Two arms hold a tilting camera between them in the nose of an unmanned aircraft. One also carries the tilt motor. A single design should serve both sides; 160 a year.

Datum: the tilt axis, where it meets the arm's inner face; x forward.

- A ball bearing, 11 mm outside and 5 mm wide, sits in the inner face on the axis.
- The motor sits on the outer face, 54 mm behind the axis. It has a 6 mm locating boss, 1.5 mm high, and two M2 screws 11 mm apart, put in from the inner side.
- The motor's pinion must mesh with a gear on the tilt axis, so the 54 mm counts.
- That gear turns 1 mm from the inner face: nothing may stand proud.
- The arm's rear end, 110 mm behind the axis, is held by two M3 screws from behind, 18 mm apart.
- A hard landing with drift puts 5 N sideways on an arm.

Bearing seat and motor pilot set the gear mesh, so I mill both in one set-up, from 6061, which holds a bearing fit.

The arm is 6 mm thick: 5 mm for the bearing and a 1 mm shoulder behind it. The seat is 0.01 mm under the bearing's size, for a light press.

At the motor a 17 mm pocket, 4 mm deep, sinks the screw heads below the inner face and leaves a 2 mm wall for the boss and the screws. This is the weakest section, and 5 N x 54 mm gives about 3.5 MPa there. The arm is sized by its fittings, not by strength.

It is 30 mm wide from the root to the motor, which leaves metal round the two tapped holes, and tapers to 18 mm at the bearing. A 28 x 11 mm slot between motor and bearing saves weight.

CAD program (CadQuery, mm):

```python
"""Gimbal arm."""

import cadquery as cq

PRESS = 0.01
MODULE = 1
WHEEL_TEETH = 90
PINION_TEETH = 18
GEAR_MOTOR_BOSS = 6
GEAR_MOTOR_HOLES = 11
TILT_BEARING = (5, 11, 5)
ARM_T = 6
ARM_LENGTH = 110
ARM_ROOT_W = 30
ARM_END_R = 9
ARM_SCREW_Z = 9
CENTRE_DISTANCE = MODULE * (WHEEL_TEETH + PINION_TEETH) / 2

ARM_POCKET, ARM_WINDOW = 17, (-27, 28, 11)  # pocket for the motor's screws; window: x, length, width


def make_gimbal_arm():
    """Tilt axis along z; z = 0 is the inner face."""
    screws = (
        cq.Workplane("YZ", origin=(-ARM_LENGTH, 0, -ARM_T / 2))
        .pushPoints([(-ARM_SCREW_Z, 0), (ARM_SCREW_Z, 0)])
        .circle(3 / 2)
        .extrude(10)
    )  # M3
    return (
        cq.Workplane("XY")
        .moveTo(0, ARM_END_R)
        .lineTo(-CENTRE_DISTANCE, ARM_ROOT_W / 2)
        .lineTo(-ARM_LENGTH, ARM_ROOT_W / 2)
        .lineTo(-ARM_LENGTH, -ARM_ROOT_W / 2)
        .lineTo(-CENTRE_DISTANCE, -ARM_ROOT_W / 2)
        .lineTo(0, -ARM_END_R)
        .threePointArc((ARM_END_R, 0), (0, ARM_END_R))
        .close()
        .pushPoints([(ARM_WINDOW[0], 0)])
        .slot2D(*ARM_WINDOW[1:])
        .extrude(-ARM_T)
        .pushPoints([(0, 0)])
        .cboreHole(TILT_BEARING[1] - 2, TILT_BEARING[1] - PRESS, TILT_BEARING[2])
        .pushPoints([(-CENTRE_DISTANCE, 0)])
        .cboreHole(GEAR_MOTOR_BOSS + 0.05, ARM_POCKET, ARM_T - 2)
        .pushPoints([(-CENTRE_DISTANCE, -GEAR_MOTOR_HOLES / 2), (-CENTRE_DISTANCE, GEAR_MOTOR_HOLES / 2)])
        .hole(2.2)
        .cut(screws)
    )


result = make_gimbal_arm()
```
